This is the load-bearing top of one fork on a pallet stacker, under a thin stainless cover. 200 a year.

Positions count from the fork's front face (+ forward) and from the floor, forks lowered.

- Two ribs carry the part. Their facing sides are 136 mm apart, and they run from −146 to the nose at +1,040. Over the last 120 mm, where no pallet board lies, one of them is cut down to height 67 for a cable.
- The ribs bend hardest at −14, where the carriage plate stands on them; that plate starts at height 97.
- The cover's underside is at height 93.
- Load rollers below reach height 80 and must stay clear by 5 mm. The support legs reach 84; the lowered fork rests on pads there, which are cut to suit.
- Load: 7.85 kN per fork. Nearly all of it may come through the pallet's middle board, 145 mm wide.
- The part also ties the ribs together along their length.

Between the cover and the rollers there are 13 mm, of which 5 must stay free. A 6 mm plate leaves 7, and 3 over the legs for the pads.

Its worst case is the whole load on one board: 7.85 kN over 145 × 136 mm is 0.40 MPa. Taken as simply supported on the ribs, the plate sees 0.40 × 136² / 8 / 6 = 154 MPa. S355 yields at more than twice that, and its welded edges help further.

The plate is 136 wide, to fit between the ribs and be welded to both as far as they reach it. It is 1,139 long, from −99 to +1,040. The rear 85 mm run on behind the carriage plate, so the seams don't end where the ribs bend hardest. A plain laser-cut rectangle is enough; the taper of the fork's tip belongs to the nose.

The model, in CadQuery:

```python
"""Fork. y counts from the fork's front face, but z from the plate's underside, which lies at height 87."""

import cadquery as cq

FORK_FACE = 634
HAUNCH_Y = 475
FORK_L = 1150
FORK_W = 190
FORK_T = 6
CLAD_T = 2
RIB_T = 25
FORK_ROOM = FORK_W / 2 - CLAD_T - RIB_T
TIP_L = 110
BLADE_L = FORK_L - TIP_L
HEEL_Y = HAUNCH_Y + 60

# the top, welded along both ribs, runs on under the carriage plate and between their uprights
result = (
    cq.Workplane("XY", origin=(0, HEEL_Y - FORK_FACE, 0))
    .box(2 * FORK_ROOM, BLADE_L - (HEEL_Y - FORK_FACE), FORK_T, centered=(True, False, False))
)
```
